This part is the outside of a mains cord's female end: it enters an equipment inlet, gives the hand its grip and guards the cable against sharp bends. Measured from the mating face, the nose is 28 x 20 mm and 20 mm long, with openings for 6 x 2 mm blades at y ±6.5, z +4 and at y 0, z −4. Inside lies a rigid contact carrier, starting at 2 mm: 25 x 17.6 mm, then 27.5 x 20 mm from 21.5 to 29 mm, then two fins 24 mm wide with outer faces at z ±8.6, ending at 54 mm. A cap closes the carrier's rear: a 27 x 12.8 mm plate from 29 to 30.5 mm, then a fin on the middle plane, 24 mm wide and 1.8 mm thick, which forks round the cable and also ends at 54 mm. Crimps and cores lie between the carrier's fins, which need steadying during forming. An 8.2 mm PVC-jacketed cable starts at 52 mm and may be pulled with 60 N. The whole end must stay within 37 x 28 x 85 mm, be flame-retardant and work indoors with pins at 70 °C. We need 200,000 a year.

The part has to enclose a finished insert and hold a PVC jacket, so I overmould it in soft V-0 PVC, which fuses to the cable. From 52 to 76 mm the bond has 618 mm² of area; 60 N makes 0.1 MPa.

The mould parts on the middle plane, and the sides have 1 degree of draft. A slide forms the three slots, 7.2 x 3.2 mm at the face, through a 2 mm skin. The nose leaves 1.2 mm of PVC over the carrier's flat faces.

The grip is 31 x 23.5 mm. Scoops 2 mm deep give the thumb and finger a 45 degree ridge to pull on, and still cover the fins by more than 1.1 mm. Two pin holes a side remain where the mould steadies the fins. Behind the grip, four ribs with 2.2 mm grooves let the cable bend gradually until they close, and a 3 mm spine ties them at the sides.

CAD program (CadQuery, mm):

```python
"""C19 body."""

import math
import cadquery as cq

POLE_PITCH, EARTH_OFFSET = 13, 8
POLES = [(POLE_PITCH / 2, EARTH_OFFSET / 2), (-POLE_PITCH / 2, EARTH_OFFSET / 2), (0, -EARTH_OFFSET / 2)]
NOSE_W, NOSE_H, NOSE_L, NOSE_R, SLOT_W, SLOT_H = 28, 20, 20, 3.5, 7.2, 3.2
DRAFT, CORE_DRAFT, EDGE_R = 1, 0.5, 0.5
LENGTH, GRIP_END, GRIP_H, BACK_W, BACK_H = 76, 58, 23.5, 21.5, 19
C19_GRIP_W, C19_GRIP_R, C19_RIDGE = 31, 6, 54
SCOOP_FROM, SCOOP_TO, SCOOP_DEPTH, SCOOP_R = 39, 51, 2, 4
C19_PANEL = (22.5, 34, 17)
PANEL_DEPTH = 0.4
PIN_X = 36.5
PIN_D = 1.8
C19_PINS = 14
RIBS, RIB_PITCH, RIB_T, RIB_R = 4, 4, 1.8, 2.5
RIB_W, RIB_H, RIB_STEP_W, RIB_STEP_H = 19.5, 18, 0.6, 0.4
SPINE_T, SLEEVE_D = 3, 11.5
WALL = 1.5
SKIN = 2
PLAY = 0.2
INSERT_W, INSERT_H, INSERT_R, INNER_R = 25, 17.6, 2.5, 0.8
COLLAR_FROM, COLLAR_W, COLLAR_H, COLLAR_R = 21.5, 27.5, 20, 3
SEAT = 29
PLATE_W = 27
GATE_D = 2
GATE_STUB = 0.15
FIN_W, MIDDLE_T, FIN_END, FORK_AT, FORK_W, FORK_R = 24, 1.8, 54, 40.5, 12.5, 2.5
BARRIER_END, BARRIER_FOOT = 39.5, 2
CHANNEL_Y, CHANNEL_H, GROOVE_W, GROOVE_END = 7, 5.2, 2.4, 16
STRIP_T = 0.7
BEND_R = 1.4
BOX_H = 5
WEB_Y = 4.4
NECK_W = 7.4
JOGGLE = 0.6
CRIMP_W = 3.4
CRIMP_H = 2.9
CRIMP_R = 1.2
CONTACT_TURNS = [180, 180, 0]  # all necks face outward
CRIMP_FROM, CRIMP_TO = 32, 37
CABLE_D = 8.2
CORE_D = 2.9
WIRE_D = 1.5
LAY_R = 1.7
STRIPPED = 38.5
JACKET_END = 52
CROTCH, CROTCH_D, CORE_DIP = 46, 4, 0.2
CORE_BOWS = [0, 0, 3]  # earth lies slack, so that it fails last if the cable is torn out

AHEAD = cq.Vector(1, 0, 0)
CONTACT_PLACES = [cq.Location((0, y, z), (1, 0, 0), turn) for (y, z), turn in zip(POLES, CONTACT_TURNS)]
FOLD_Y = WEB_Y - STRIP_T - BEND_R  # where the box and the barrel curl off the neck's strip
POCKET_H, NECK_Y = BOX_H + 2 * JOGGLE, FOLD_Y - NECK_W
FIN_GAP = EARTH_OFFSET + POCKET_H  # the carrier's fins carry on the pockets' outer walls
FIN_Z = (FIN_GAP + WALL) / 2
BARREL = cq.Location((0, FOLD_Y, (CRIMP_H - POCKET_H) / 2))
RELIEF_FROM, RELIEF_L = GRIP_END - 1, RIBS * RIB_PITCH + 1


def spot(place, x, y=0, z=0):
    return cq.Vector(*(place * cq.Location((x, y, z))).toTuple()[0])


def prism(x0, x1, w, h, r, taper=0, at=(0, 0)):
    """A rounded rectangle at x0, drawn to x1; it narrows by taper."""
    inset = abs(x1 - x0) * math.tan(math.radians(taper))
    start = cq.Sketch().rect(w, h)
    end = cq.Sketch().rect(w - 2 * inset, h - 2 * inset)
    if r:
        start = start.vertices().fillet(r)
        end = end.vertices().fillet(r - inset)
    return (
        cq.Workplane("YZ", origin=(x0, at[0], at[1]))
        .placeSketch(start, end.moved(cq.Location((0, 0, x1 - x0))))
        .loft()
    )


def bar(x0, x1, y0, y1, h, z=0):
    """The same from y0 to y1, with sharp corners."""
    return prism(x0, x1, y1 - y0, h, 0, at=((y0 + y1) / 2, z))


def half_bar(x0, x1, w, h, r, eased=()):
    """The upper half of a bar, drafted off the parting plane; eased: the ends ("<X" front, ">X" rear) whose edges are rounded."""
    half = (
        cq.Workplane("XY", origin=((x0 + x1) / 2, 0, 0))
        .rect(x1 - x0, w)
        .extrude(h / 2, taper=DRAFT)
        .edges("|X and >Z")
        .fillet(r)
    )
    for end in eased:
        half = half.faces(end).edges("not <Z").fillet(EDGE_R)
    return half


def half_grip(start, ridge, w, r, panel, pins):
    """The upper half of a grip with its bend relief."""
    grip = half_bar(start, ridge, w, GRIP_H, r, eased=["<X"])
    back = half_bar(ridge, GRIP_END, BACK_W, BACK_H, RIB_R)
    ends = [part.faces(">X").val().outerWire() for part in (grip, back)]
    grip = grip.union(cq.Workplane(obj=cq.Solid.makeLoft(ends, True)))

    # for the thumb: a gentle way in, a steep ridge to pull on
    above, floor = GRIP_H / 2 + 1, GRIP_H / 2 - SCOOP_DEPTH
    scoop = (
        cq.Workplane("XZ")
        .polyline([
            (SCOOP_FROM - 2, above),
            (SCOOP_FROM + 2 * SCOOP_DEPTH, floor),
            (SCOOP_TO - SCOOP_DEPTH, floor),
            (SCOOP_TO + 1, above),
        ])
        .close()
        .extrude(w, both=True)
        .edges("|Y and <Z")
        .fillet(SCOOP_R)
    )
    grip = grip.cut(scoop)

    # rating panel
    recess = (
        cq.Workplane("XY", origin=((panel[0] + panel[1]) / 2, 0, GRIP_H / 2))
        .rect(panel[1] - panel[0], panel[2])
        .extrude(-PANEL_DEPTH)
        .edges("|Z")
        .fillet(1)
    )
    grip = grip.cut(recess)

    # left by the pins that steady the fins
    depth = GRIP_H / 2 - FIN_Z
    tip_r = PIN_D / 2 - depth * math.tan(math.radians(DRAFT))
    for y in (-pins / 2, pins / 2):
        pin = cq.Solid.makeCone(tip_r, PIN_D / 2, depth, cq.Vector(PIN_X, y, FIN_Z), cq.Vector(0, 0, 1))
        grip = grip.cut(cq.Workplane(obj=pin))

    for k in range(RIBS):
        x = GRIP_END + (k + 1) * RIB_PITCH
        grip = grip.union(
            half_bar(x - RIB_T, x if k < RIBS - 1 else LENGTH, RIB_W - k * RIB_STEP_W, RIB_H - k * RIB_STEP_H, RIB_R, eased=["<X", ">X"])
        )

    # a spine ties the ribs on either side
    wide = RIB_W / 2 + RIB_STEP_W
    narrow = wide - RELIEF_L * RIB_STEP_W / 2 / RIB_PITCH
    spine = (
        cq.Workplane("XY")
        .polyline([
            (RELIEF_FROM, -wide),
            (RELIEF_FROM + RELIEF_L, -narrow),
            (RELIEF_FROM + RELIEF_L, narrow),
            (RELIEF_FROM, wide),
        ])
        .close()
        .extrude(SPINE_T / 2, taper=DRAFT)
    )
    return grip.union(spine)


def outer_fins(start, foot, gap):
    """Two fins that core out the grip, and under the upper one a rib that parts line from neutral"""
    z = (gap + WALL) / 2
    fins = [prism(start, FIN_END, FIN_W, WALL, 0.4, CORE_DRAFT, (0, side * z)) for side in (1, -1)]
    return [*fins, prism(start, BARRIER_END, WALL, z - foot, 0.4, CORE_DRAFT, (0, (z + foot) / 2))]


def middle_fin(start):
    """It parts earth from line and neutral, and forks round the cable"""
    fork = (
        cq.Workplane("XY")
        .polyline([
            (FORK_AT, 0.5 - FORK_W / 2),
            (FIN_END, -FORK_W / 2),
            (FIN_END, FORK_W / 2),
            (FORK_AT, FORK_W / 2 - 0.5),
        ])
        .close()
        .extrude(MIDDLE_T, both=True)
        .edges("|Z and <X")
        .fillet(FORK_R)
    )
    return prism(start, FIN_END, FIN_W, MIDDLE_T, 0.4, CORE_DRAFT).cut(fork)


def channels():
    """Either side of the earth pocket. They lead the melt to the face early, so that it presses on the carrier from all sides alike"""
    left, right = [
        prism(SEAT + WALL, 0, 2 * CHANNEL_Y, CHANNEL_H, INNER_R, -CORE_DRAFT, (side * 2 * CHANNEL_Y, -EARTH_OFFSET / 2))
        for side in (1, -1)
    ]
    return left.union(right)


def carrier_outside():
    outside = (
        prism(COLLAR_FROM, SKIN, INSERT_W, INSERT_H, INSERT_R, DRAFT)
        .union(prism(SEAT, COLLAR_FROM, COLLAR_W, COLLAR_H, COLLAR_R, CORE_DRAFT))  # thicker walls where the pockets are widest
        .cut(channels())
        .cut(prism(GROOVE_END, 0, GROOVE_W, INSERT_H - 2 * WALL, INNER_R, -CORE_DRAFT, (0, INSERT_H / 2)))
    )
    for fin in outer_fins(SEAT, BARRIER_FOOT, FIN_GAP):
        outside = outside.union(fin)
    return outside


def cap_plate():
    plate = prism(SEAT, SEAT + WALL, PLATE_W, FIN_GAP - 2 * STRIP_T, 0.4)
    return plate.cut(channels()).union(middle_fin(SEAT + WALL))


def arcs(curve, spans):
    """A curve laid out as pairs of tangent arcs."""
    stations = [(curve.positionAt(k / spans), curve.tangentAt(k / spans)) for k in range(spans + 1)]
    edges = []
    for (p, u), (q, v) in zip(stations, stations[1:]):
        ahead, square = (q - p).dot(u + v), (q - p).Length ** 2
        reach = square / (ahead + math.sqrt(ahead**2 + 2 * (1 - u.dot(v)) * square))
        joint = (p + q + (u - v) * reach) * 0.5
        edges += [
            cq.Edge.makeTangentArc(p, u, joint),
            cq.Edge.makeTangentArc(joint, (q - v * reach - joint).normalized(), q),
        ]
    return edges


def splay(before, end, bow):
    """A core between its crimp and the jacket, its middle pushed aside by bow."""
    start = before.positionAt(1)
    middle = [(start + end) * 0.5 + cq.Vector(0, bow, 0)] if bow else []
    curve = cq.Edge.makeSpline([start, *middle, end], tangents=[before.tangentAt(1), AHEAD], scale=False)
    return arcs(curve, 1 + len(middle))


def strand(edges, d):
    """A round rod along the edges."""
    ring = cq.Wire.makeCircle(d / 2, edges[0].positionAt(0), edges[0].tangentAt(0))
    return cq.Workplane(obj=cq.Solid.sweep(ring, [], cq.Wire.assembleEdges(edges)))


def buried_lead():
    """The jacket and the fanned cores."""
    lead = (
        cq.Workplane("XY")
        .polyline([
            (CROTCH, 0),
            (CROTCH, CROTCH_D / 2),  # where the cores run together
            (JACKET_END, CABLE_D / 2),
            (JACKET_END + LENGTH / 2, CABLE_D / 2),
            (JACKET_END + LENGTH / 2, 0),
        ])
        .close()
        .revolve(360, (0, 0, 0), (1, 0, 0))
    )
    for pole, place in enumerate(CONTACT_PLACES):
        contact, angle = place * BARREL, math.radians(30 + 120 * pole)
        first = cq.Edge.makeTangentArc(spot(contact, CRIMP_TO), AHEAD, spot(contact, STRIPPED, 0, CORE_DIP))
        end = cq.Vector(JACKET_END, LAY_R * math.cos(angle), LAY_R * math.sin(angle))
        lead = lead.union(strand(splay(first, end, CORE_BOWS[pole]), CORE_D)).union(strand([first], WIRE_D))
    return lead


def shut_barrel():
    return cq.Workplane(obj=prism(CRIMP_FROM, CRIMP_TO, CRIMP_W, CRIMP_H, CRIMP_R).val().moved(BARREL))


def c19_insert():
    # The slits between the carrier's fins and the cap and tails are too fine to fill
    slits = prism(SEAT, SEAT + WALL, FIN_W - PLAY, 2 * FIN_Z, 0).cut(channels())
    tail = bar(SEAT, CRIMP_TO, NECK_Y, FOLD_Y + CRIMP_W / 2, STRIP_T + PLAY, z=(STRIP_T - PLAY - POCKET_H) / 2).union(shut_barrel())
    stubs = bar(SEAT - GATE_D, SEAT + GATE_D / 2, PLATE_W / 2 - WALL, COLLAR_W / 2 + GATE_STUB, GATE_D)  # of the gates of carrier and cap
    insert = carrier_outside().union(cap_plate()).union(slits).union(stubs)
    for place in CONTACT_PLACES:
        insert = insert.union(cq.Workplane(obj=tail.val().moved(place)))
    return insert.union(buried_lead())


def c19_outside():
    body = (
        half_bar(0, NOSE_L + 1, NOSE_W, NOSE_H, NOSE_R, eased=["<X"])  # IEC 60320 C19 nose
        .union(half_grip(NOSE_L, C19_RIDGE, C19_GRIP_W, C19_GRIP_R, C19_PANEL, C19_PINS))
        .mirror("XY", union=True)  # the underside is like the top
        .union(cq.Workplane("YZ", origin=(RELIEF_FROM, 0, 0)).circle(SLEEVE_D / 2).extrude(RELIEF_L))
    )
    for at in POLES:
        body = body.cut(prism(-1, SKIN, SLOT_W, SLOT_H, EDGE_R, DRAFT, at))
    return body


result = c19_outside().cut(c19_insert())  # the PVC buries crimps, cores and jacket
```
